- Four of these hold a removable plastic side cover to the welded steel frame of a medical cart; 200 are needed a year.
- Inner end: on the flat outer face of an upright 40 mm square steel tube, fixed for good.
- Outer end: against the cover's inner face, 142 mm from the tube's face and parallel to it.
- The cover is 8 mm thick there, with a 6.5 mm hole. An M5 x 16 button head screw comes from outside, and is undone for service.
- Someone pulling at the cover may load each outer end with 100 N crosswise.
- Dry indoor air, inside the cart.

This is a spacer with a thread in its end, so round bar, sawn to 142 mm and welded to the tube, is all it takes. Mild steel S235 welds to the frame without fuss.

The crosswise pull sets the diameter: 100 N x 142 mm = 14.2 N m at the weld. A 16 mm bar has a section modulus of 402 mm³, so it sees 35 MPa. On the 40 mm tube it leaves 12 mm on each side for the weld bead, and its end gives the plastic a broad seat round the screw.

The screw reaches 8 mm past the cover. I tap M5 11 mm deep and drill further for the tap's lead, so the screw tightens on the cover before it finds the bottom.

CAD program (CadQuery, mm):

```python
"""Shell post."""

import cadquery as cq

PITCH = {3: 0.5, 4: 0.7, 5: 0.8, 6: 1, 8: 1.25, 12: 1.75, 16: 1.5, 20: 1.5, 22: 1.5, 50: 1.5}
CART_HALF = 320
SHELL_T = 8
POST = 40
POST_Y = 150
POST_D = 16


def bore(body, d, depth):
    """A hole down from the top face."""
    return body.faces(">Z").workplane(origin=(0, 0, 0)).hole(d, depth)


def tapped(body, m, depth):
    """A blind thread down from the top face, drilled three pitches further."""
    body = bore(body, m, depth)
    return bore(body, m - PITCH[m], depth + 3 * PITCH[m])


SHELL_POST_L = CART_HALF - SHELL_T - POST_Y - POST / 2


def make_cover_post(length):
    post = cq.Workplane("XY").circle(POST_D / 2).extrude(length)
    if length > 20:
        return tapped(post, 5, 11)
    return bore(post, 5, length)  # M5


result = make_cover_post(SHELL_POST_L)
```
